- Connects two AA cells, side by side, in series at one end of a lamp's battery bay.
- Datum: midway between the cells' axes, which are at x ±7.5; y toward the bay's lid.
- At x +7.5 it touches a cell's positive end. At x -7.5 it carries a coil spring, 5 mm outside and 4 mm inside, soldered on, which presses on the other cell's negative end.
- Holder: a slot 26.4 mm wide and 0.7 mm across, its floor at y -8, its walls ending at y 4. The wall on the cells' side is open from x -12 to 12, down to the floor, so that buttons and spring can pass. A fixed cover at y 9.5, over the middle only, must keep the plate from lifting out.
- Force 3.5 to 5.8 N on each cell; current up to 0.25 A.
- Indoor air; the contact must not rust.
- 100,000 a year.

The coil spring gives the force, so this plate can be rigid. Soft DC01 steel, 0.5 mm thick, stamped in a progressive die and nickel plated, is cheap, solders well and does not rust indoors.

It is 26 mm wide and slides into the slot with 0.2 mm play each way. From the floor at y -8 it rises to y 3.5, just below the slot's walls. A tab 3.8 mm wide goes on to y 9, where the cover keeps it down with 0.5 mm to spare.

Two buttons, 0.8 mm high, are pressed out at the cells' axes. One touches the positive end. The other, 3.9 mm across at its foot, centres the spring's 4 mm bore for soldering. Their sides slope at 45 degrees, which the soft strip can follow without tearing.

A 2 mm hole between them pilots the strip through the die. The corners are rounded.

The part in FreeCAD (millimetres):

```python
"""Bridge contact."""

import FreeCAD as App
import Part
from FreeCAD import Vector

WALL = 2
CELL_X = 7.5
CELL_Z = 10
CONTACT_T = 0.5
CONTACT_W = 11
CONTACT_UP = 3.5
TAB_W = 3.8
TAB_UP = 9
BUTTON_D, BUTTON_H, BRIDGE_HOLE, CONTACT_CORNER = 2.3, 0.8, 2, 0.8

x = CELL_X + CONTACT_W / 2
# the cover holds the plate down by its tab
BRIDGE_SHAPE = [
    (-x, WALL - CELL_Z), (x, WALL - CELL_Z), (x, CONTACT_UP), (TAB_W / 2, CONTACT_UP),
    (TAB_W / 2, TAB_UP), (-TAB_W / 2, TAB_UP), (-TAB_W / 2, CONTACT_UP), (-x, CONTACT_UP),
]
buttons = [(CELL_X, 0), (-CELL_X, 0)]


def corner_edges(shape, corners):
    """Upright edges of the plate at the given corners."""
    middles = [Vector(cx, cy, CONTACT_T / 2) for cx, cy in corners]
    return [e for e in shape.Edges
            if any(e.CenterOfMass.distanceToPoint(m) < 1e-4 for m in middles)]


outline = Part.makePolygon([Vector(px, py, 0) for px, py in BRIDGE_SHAPE + BRIDGE_SHAPE[:1]])
plate = Part.Face(outline).extrude(Vector(0, 0, CONTACT_T))

# inner corners at the foot of the tab, then the outer corners
foot = [BRIDGE_SHAPE[3], BRIDGE_SHAPE[6]]
outer = [p for p in BRIDGE_SHAPE if p not in foot]
plate = plate.makeFillet(0.5, corner_edges(plate, foot))
plate = plate.makeFillet(CONTACT_CORNER, corner_edges(plate, outer))

plate = plate.cut(Part.makeCylinder(BRIDGE_HOLE / 2, CONTACT_T + 2, Vector(0, 0, -1)))

# pressed buttons: raised on top, hollow underneath
cone = Part.makeCone(BUTTON_D / 2 + BUTTON_H, BUTTON_D / 2, BUTTON_H)
dimples = [cone.translated(Vector(bx, by, 0)) for bx, by in buttons]
plate = plate.fuse([d.translated(Vector(0, 0, CONTACT_T)) for d in dimples]).cut(dimples)

result = plate.removeSplitter()
Part.show(result)
```
